- Hangs a safety scanner outside the corner of a table, so that it sees along two sides.
- Datum: where the slots of the table's end rail and side beam cross, on their flat underside. x runs outward along the rail, which ends at x 20; y points in along the beam. The slots take M5 nuts.
- Scanner axis at (170, −40), facing 45° between +x and −y. It hangs below on four M5 at (±25, ±64) about its axis, turned with it, and has a centring boss 30 across and 3 high. Its corners reach 86 from the axis.
- It weighs 1.5 kg. Its beam may tilt 1.5° at most, mounting included.
- People may knock it with 200 N.
- Two per station, the second turned half round: 120 a year.

What matters is that the beam stays level on an overhang of 170 mm. I choose steel, three times as stiff as aluminium, 6.35 mm thick, laser cut and powder coated.

Scanner and plate head weigh about 25 N. With the plate 72 wide at the outer screw, they tilt it by about 0.1°, which leaves nearly all of the 1.5° for levelling. A knock of 200 N on the scanner's outermost corner, some 255 mm from that screw, gives 51 N m there, and the weight adds 4; less the screw hole, that is 55,000 / 447 = 123 MPa against 235.

Both screws go into the rail's slot, at x 0 and −110, so the tail works as a long lever against the overhang. The head is a disc of radius 88, enough to cover the scanner's corners, and it runs into the tail through a hollow of R 40. A 30.4 hole takes the boss, and the scanner's M5 threads are cut straight into the plate. Its edges are broken 0.3 by hand.

The part in CadQuery (millimetres):

```python
"""Scanner plate. z = 0 is its lower face, from which the scanner hangs; its top, at z 6.35, lies against rail and beam, at the datum's height."""

import math
import cadquery as cq

CELL = 40
GUARD_AT, GUARD_AIM = (170, -40), -45  # a scanner's axis and heading, from where the slots of rail and beam cross; x runs outward along the rail
GUARD_POINTS = [(x, y) for x in (-25, 25) for y in (-64, 64)]
GUARD_PILOT = 30
GUARD_PILOT_PLAY = 0.4
GUARD_PLATE_T, GUARD_PLATE_R, GUARD_TAIL_R, GUARD_SCREWS = 6.35, 88, 18, [(-110, 0), (0, 0)]
EDGE_BREAK = 0.3  # by hand, on the cut edges of sheets and profiles too large to tumble
CLEARANCE = {3: 3.4, 4: 4.5, 5: 5.5, 6: 6.6, 8: 9, 10: 11, 12: 14}


def outline(circles):
    """The closed band that runs anticlockwise round circles (x, y, r); r is negative in a hollow."""
    pairs = list(zip(circles, circles[1:] + circles[:1]))
    normals = [math.atan2(b[1] - a[1], b[0] - a[0]) - math.acos((a[2] - b[2]) / math.dist(a[:2], b[:2])) for a, b in pairs]

    def at(circle, angle):
        return circle[0] + circle[2] * math.cos(angle), circle[1] + circle[2] * math.sin(angle)

    band = cq.Workplane("XY").moveTo(*at(circles[0], normals[-1]))
    for k, (a, b) in enumerate(pairs):
        sweep = (normals[k] - normals[k - 1]) % math.tau - (math.tau if a[2] < 0 else 0)
        band = band.threePointArc(at(a, normals[k - 1] + sweep / 2), at(a, normals[k])).lineTo(*at(b, normals[k]))
    return band.close()


GUARD_PLATE = [(*GUARD_SCREWS[0], GUARD_TAIL_R), (CELL, -CELL - GUARD_TAIL_R, -CELL), (*GUARD_AT, GUARD_PLATE_R), (0, 2 * GUARD_TAIL_R, GUARD_TAIL_R)]

plate = (
    outline(GUARD_PLATE)
    .moveTo(*GUARD_AT)
    .circle((GUARD_PILOT + GUARD_PILOT_PLAY) / 2)
    .extrude(GUARD_PLATE_T)
    .faces("|Z")
    .edges()
    .chamfer(EDGE_BREAK)
)

# clearance holes for the plate's own M5 screws
plate = plate.faces(">Z").workplane(origin=(0, 0, 0)).pushPoints(GUARD_SCREWS).hole(CLEARANCE[5])

# M5 threads for the scanner
plate = (
    plate.faces(">Z")
    .workplane(origin=(*GUARD_AT, 0))
    .transformed(rotate=(0, 0, GUARD_AIM))
    .pushPoints(GUARD_POINTS)
    .hole(5)
)

result = plate
```
